- Upper surface of the left outer wing of a 45 kg survey drone.
- Datum: leading edge at the root, x outboard, y aft, z up from the chord plane.
- Root: meets the pod's wing stub, chord 315 mm, 35.3 mm high at a third of the chord.
- Tip at x = 1,735: meets a winglet, chord 180 mm, leading edge at y = 13, 20.2 mm high.
- The lower skin meets it at z = 0. Foam, spar and ribs fill the wing and are bonded to it.
- An aileron of 50 mm chord lies in the trailing edge from x = 795 to 1,625. It swings 20° each way on four 4.4 mm hinge pins, evenly spaced from x = 845 to 1,575, which enter the wing ahead of it.
- Load: 1.2 kPa of lift at 3 g. Sun, up to 40 °C.
- 100 a year.

With foam bonded behind it, the skin needs little thickness of its own: 1 mm of polycarbonate. At 100 a year, sheet formed in a hollow tool is cheap, and the tool's face gives the outside its true aerofoil.

I split the wing on the chord plane. Each half then opens toward its flat side and leaves the tool without undercuts.

At the aileron the sheet turns inward round a boss in the tool, with 2° of draft. This closes the wing ahead of the aileron in the same step. The pocket leaves 1.2 mm ahead of the hinge line and 1.5 mm at each end.

Four holes of 4.5 mm are drilled through that inner wall for the hinge pins. The skin starts 0.8 mm outboard of the root seam, so that it doesn't rub on the pod's stub. White paint keeps the sun's heat down.

CAD program (FreeCAD, mm):

```python
"""Left upper wing skin."""

from math import atan2, cos, degrees, pi, radians, sqrt, tan

import FreeCAD as App
import Part
from FreeCAD import Vector

SEAM = 0.09  # each shell stops this short of a parting plane
LIP = 0.6  # half the thickness of a trailing edge
PANEL_START, PANEL_SPAN = 0.8, 1735
ROOT_CHORD, TIP_CHORD, TIP_SWEEP = 315, 180, 13
WING_WALL = 1  # bonded to foam cores
UPPER, LOWER = (0.112, 0.33, 1.1, 0.55), (0.044, 0.2, 2.0, 0.3)
AILERON_CHORD, AILERON_FROM, AILERON_TO, AILERON_SERVO = 50, 795, 1625, 1105
COVE_GAP, END_GAP, WELL_DRAFT = 1.2, 1.5, 2
HINGE_D = 4.4
HINGE_INSET = 50


def rise(s, chord, height, nose, tail, full, straight):
    """Height of half an aerofoil at s behind its leading edge: a round nose, a crest, and a straight run to the lip."""
    if s < nose:
        u = sqrt(max(s, 0) / nose)
        return (height + LIP) * (full * u + (3 - 2 * full) * u**2 + (full - 2) * u**3) - LIP
    t = max(1 - (chord - s) / tail, 0)
    return LIP + (height - LIP) * (1 - t * t / (straight * (2 - straight)) if t < straight else 2 * (1 - t) / (2 - straight))


def half_foil(x, le, chord, shape, count=28):
    """Points of the upper side of a section; shape is (height, nose length, tail length, fullness, straight)."""
    runs = [chord * (1 - cos(pi / 2 * k / count)) for k in range(count + 1)]
    return [Vector(x, le + s, rise(s, chord, *shape)) for s in runs]


def scaled(foil, chord):
    height, crest, full, straight = foil
    return height * chord, crest * chord, (1 - crest) * chord, full, straight


def inset(grid, depth, toward):
    """The same net of points, moved square to its surface; toward tells the inner side at the net's middle. Its end rows stay flat."""
    def normal(i, j):
        along = grid[min(i + 1, len(grid) - 1)][j] - grid[max(i - 1, 0)][j]
        return along.cross(grid[i][min(j + 1, len(grid[0]) - 1)] - grid[i][max(j - 1, 0)]).normalize()
    if normal(len(grid) // 2, len(grid[0]) // 2).dot(toward) < 0:
        depth = -depth
    moved = [[p + normal(i, j) * depth for j, p in enumerate(row)] for i, row in enumerate(grid)]
    for i in (0, -1):
        moved[i] = [Vector(grid[i][0].x, p.y, p.z) for p in moved[i]]
    return moved


def curve(points):
    spline = Part.BSplineCurve()
    spline.interpolate(Points=points, Parameters=[float(k) for k in range(len(points))])
    return spline.toShape()


def hull(grid, lid):
    """The solid lofted through a net's rows, each closed by two legs to the height lid."""
    wires = []
    for row in grid:
        corners = [row[-1], *(Vector(p.x, p.y, lid) for p in (row[-1], row[0])), row[0]]
        wires.append(Part.Wire([curve(row), *(Part.LineSegment(a, b).toShape() for a, b in zip(corners, corners[1:]))]))
    return Part.makeLoft(wires, True, False)


def wing_plan(s):
    """Leading edge and chord at s outboard of the root seam."""
    return TIP_SWEEP * s / PANEL_SPAN, ROOT_CHORD + (TIP_CHORD - ROOT_CHORD) * s / PANEL_SPAN


def panel_half(start, end, depth=0):
    """The upper side of the straight tapered panel, in the panel's frame: x along it, z = 0 its chord plane."""
    grid = [half_foil(s, *wing_plan(s), scaled(UPPER, wing_plan(s)[1]), 22) for s in (start + (end - start) * k / 3 for k in range(4))]
    return hull(inset(grid, depth, Vector(0, 0, -1)) if depth else grid, -(3 + depth))


def surface(ahead):
    """Heights of the upper and the lower side at this distance ahead of the trailing edge, at the servo."""
    chord = wing_plan(AILERON_SERVO)[1]
    return [side * rise(chord - ahead, chord, *scaled(foil, chord)) for foil, side in ((UPPER, 1), (LOWER, -1))]


def hinge_at():
    """On the hinge line behind the servo, x along that line."""
    sweep = atan2(sum(wing_plan(1)) - sum(wing_plan(0)), 1)
    position = Vector(AILERON_SERVO, sum(wing_plan(AILERON_SERVO)) - AILERON_CHORD / cos(sweep), sum(surface(AILERON_CHORD)) / 2)
    return App.Placement(position, App.Rotation(Vector(0, 0, 1), degrees(sweep)))


def bevelled(x0, x1, y0, y1, z, corner, grow=0.0):
    """Points of a rectangle with its corners cut off, grown all round."""
    x0, x1, y0, y1 = x0 - grow, x1 + grow, y0 - grow, y1 + grow
    c = corner + grow * (2 - sqrt(2))
    return [
        Vector(x0 + c, y0, z), Vector(x1 - c, y0, z),
        Vector(x1, y0 + c, z), Vector(x1, y1 - c, z),
        Vector(x1 - c, y1, z), Vector(x0 + c, y1, z),
        Vector(x0, y1 - c, z), Vector(x0, y0 + c, z),
    ]


def well(x0, x1, y0, y1, corner, grow):
    """A boss of the forming tool, with draft: the skin turns in round it and leaves an opening."""
    slope = tan(radians(WELL_DRAFT))
    low, high = (bevelled(x0, x1, y0, y1, z, corner, grow + z * slope) for z in (-8, 40))
    outlines = [low, high]
    for k in range(len(low)):
        outlines.append([low[k - 1], low[k], high[k], high[k - 1]])
    faces = [Part.Face(Part.makePolygon(points + points[:1])) for points in outlines]
    return Part.makeSolid(Part.Shell(faces))


def flat(place):
    """That place, brought down to the chord plane."""
    return App.Placement(Vector(place.Base.x, place.Base.y, 0), place.Rotation)


def panel_form(depth=0):
    """The shape of the hollow tool for the skin, or the room inside that skin."""
    form = panel_half(PANEL_START - 12 - depth, PANEL_SPAN + 12 + depth, depth)
    cove = well(AILERON_FROM - AILERON_SERVO - END_GAP, AILERON_TO - AILERON_SERVO + END_GAP, -COVE_GAP, 90, 1, depth)
    return form.cut(cove.transformed(flat(hinge_at()).toMatrix()))


def hinge_places():
    first, last = AILERON_FROM + HINGE_INSET - AILERON_SERVO, AILERON_TO - HINGE_INSET - AILERON_SERVO
    return [first + (last - first) * k / 3 for k in range(4)]


def hinge_holes(depth):
    """In the hinge's frame, running forward."""
    return [Part.makeCylinder(HINGE_D / 2 + 0.05, depth, Vector(x, 0, 0), Vector(0, -1, 0)) for x in hinge_places()]


def panel_skin():
    skin = panel_form().common(Part.makeBox(PANEL_SPAN - PANEL_START, 450, 60 - SEAM, Vector(PANEL_START, -50, SEAM)))
    skin = skin.cut(panel_form(WING_WALL))
    for hole in hinge_holes(6):
        skin = skin.cut(hole.transformed(hinge_at().toMatrix()))
    return skin


result = panel_skin()
Part.show(result)
```
